- Sits on a door motor's shaft in a balance's draft shield and drives a gear through friction, so that the gear slips when someone pushes the door.
- Shaft: 3 mm, 2.5 across its flat, 10 long from the motor's face; a 1.5 mm mounting plate lies on that face.
- Gear: 6 wide, bore 6.15. A recess of 12.4 diameter in each face leaves a web from 1.7 to 4.2 mm, measured from the gear's first face.
- Stack on the web: at 1.7 a retaining clip, 0.7 thick, for a 5 mm groove; at 4.2 a shim 6 x 12 x 0.3, then a wave washer for a 6 mm shaft, 12 outside, which gives 30 N when 0.7 high.
- Two drives have the gear's first face 4 mm from the motor's face. The third has the stack reversed, first face outward at 13.5 mm. One piece must suit all three.
- Torque: 55 N mm, 73 at worst. 9,000 a year.

The stack sets the lengths: 4.2 + 0.3 + 0.7 puts the pressing face at 5.2 mm, so a flange 12 mm across and 1 mm thick starts there. The circlip's groove runs from 1.0 to 1.8 mm, 5.7 mm in diameter, and leaves 1.3 mm of wall around the bore.

The brief's clip for a 5 mm groove can't be fitted here. It is 11 mm across and goes on from the side, so the gear would have to be pushed back 1.7 mm to bring its recess clear of the clip, and the wave washer is flat after 0.55 mm. The groove is therefore made for a DIN 471 circlip for a 6 mm shaft, 0.7 thick, which goes on from the end and has room in the recess. The clutch's parts list must name this circlip in place of the clip, one for each drive. The circlip rubs nearer the axis than the clip would, so the gear slips at about 50 N mm instead of 55.

Brass C360 turns cleanly, and groove and flange come out of one chucking, which keeps the spring's height true. The bore is then broached to a D. It is 0.015 mm larger than the shaft all round, for retaining compound; the flat carries the torque.

The hub runs on 4.3 mm past the gear. In the reversed drive the gear begins 7.5 mm from the motor, where only 2.5 mm of shaft is left. The long end reaches back toward the motor and raises the grip to 6.8 mm. In the other two drives the shaft enters 6 mm.

The part in OpenSCAD (millimetres):

```openscad
// Clutch hub.

$fn = 96;

SHAFT_D = 3;
SHAFT_FLAT = 2.5;
GEAR_W = 6;
HUB_D = 6;
HUB_L = 4.3;
CLUTCH_D = 12;
CLUTCH_WEB = [1.7, 4.2];
CLUTCH_SHIM = 0.3;
CLUTCH_WAVE = 0.7;
CLUTCH_GROOVE = 5.7;  // for a DIN 471 circlip for a 6 mm shaft, which goes on from the end
CLUTCH_CLIP = 0.7;
FLANGE_Z = CLUTCH_WEB[1] + CLUTCH_SHIM + CLUTCH_WAVE;
CLUTCH_HUB = [
    [HUB_D / 2, 0],
    [HUB_D / 2, FLANGE_Z],
    [CLUTCH_D / 2, FLANGE_Z],
    [CLUTCH_D / 2, FLANGE_Z + 1],
    [HUB_D / 2, FLANGE_Z + 1],
    [HUB_D / 2, GEAR_W + HUB_L]
];
HUB_PLAY = 0.015;  // for retaining compound; the flat carries the torque
eps = 0.01;

module solid_of(points) {
    rotate_extrude()
        polygon(concat([[0, points[0][1]]], points, [[0, points[len(points) - 1][1]]]));
}

module d_section(grip) {
    difference() {
        circle(SHAFT_D / 2 - grip);
        translate([0, SHAFT_FLAT - grip])
            square(SHAFT_D, center = true);
    }
}

module d_bore(z0, z1, grip) {
    translate([0, 0, z0 - eps])
        linear_extrude(z1 - z0 + 2 * eps)
            d_section(grip);
}

module ring(d, hole, h) {
    difference() {
        cylinder(d = d, h = h);
        translate([0, 0, -eps])
            cylinder(d = hole, h = h + 2 * eps);
    }
}

difference() {
    solid_of(CLUTCH_HUB);
    translate([0, 0, CLUTCH_WEB[0] - CLUTCH_CLIP])
        ring(HUB_D + 1, CLUTCH_GROOVE, CLUTCH_CLIP + 0.1);
    d_bore(0, GEAR_W + HUB_L, -HUB_PLAY);
}
```
